At the back of a mains-powered instrument, a circuit breaker's terminals are wired through a window in the panel. Once wired, the window must be closed so that no finger or dropped screw reaches 220 V. All positions are from the window's centre.

- Window in the steel panel: 44 mm wide, 104 mm high.
- The breaker's front, 36 × 45 mm, comes through at the centre and stands 5.5 mm proud of the panel. Its lever must stay free.
- Captive M4 nuts in the panel, 60 mm above and below centre. M4 × 8 screws.
- Two screws that carry the breaker have their heads on the panel's outside, 30 mm to the left and right of centre. The heads are 8 mm across, and the cover must lie between them.
- The cover comes off only with a tool.
- It must insulate and not feed a flame. Room temperature.
- Quantity: 200 a year.

Live screws lie just behind the window, so the cover should insulate: a metal one could touch them while being fitted. Flame-retardant polycarbonate, 2 mm thick, is tough enough not to crack at its screws. A flat laser-cut plate does the job without a mould, though the laser browns its edges.

The hole for the breaker is 37.5 × 46.5 mm, which leaves 0.75 mm on every side. That is enough for the breaker's position on its rail and too little for a finger. The breaker still stands 3.5 mm proud of the cover, so its lever moves freely.

Outside, the plate is 50 × 134 mm. It laps the window by 3 mm at the sides, which leaves 1 mm to the heads of the breaker's screws, and by 15 mm above and below, where two 4.5 mm holes, 120 mm apart, take the screws. The corners have a 3 mm radius.

The model, in FreeCAD:

```python
"""Breaker cover."""

import FreeCAD as App
import Part
from FreeCAD import Vector

CLEAR = {3: 3.4, 4: 4.5, 5: 5.5}  # clearance holes
BREAKER_NOSE = (37.5, 46.5)
BREAKER_COVER = (50, 134)
BREAKER_COVER_T = 2
BREAKER_COVER_SCREWS = 120


def rounded_plate(width, height, radius):
    """Plate centred on the origin in XY, with rounded corners."""
    plate = Part.makeBox(width, height, BREAKER_COVER_T, Vector(-width / 2, -height / 2, 0))
    corners = [e for e in plate.Edges if abs(e.Vertexes[0].Z - e.Vertexes[1].Z) > 1e-6]
    return plate.makeFillet(radius, corners)


cover = rounded_plate(*BREAKER_COVER, 3)
cover = cover.cut(rounded_plate(*BREAKER_NOSE, 0.5))
for y in (-BREAKER_COVER_SCREWS / 2, BREAKER_COVER_SCREWS / 2):
    cover = cover.cut(Part.makeCylinder(CLEAR[4] / 2, BREAKER_COVER_T, Vector(0, y, 0)))

result = cover
Part.show(result)
```
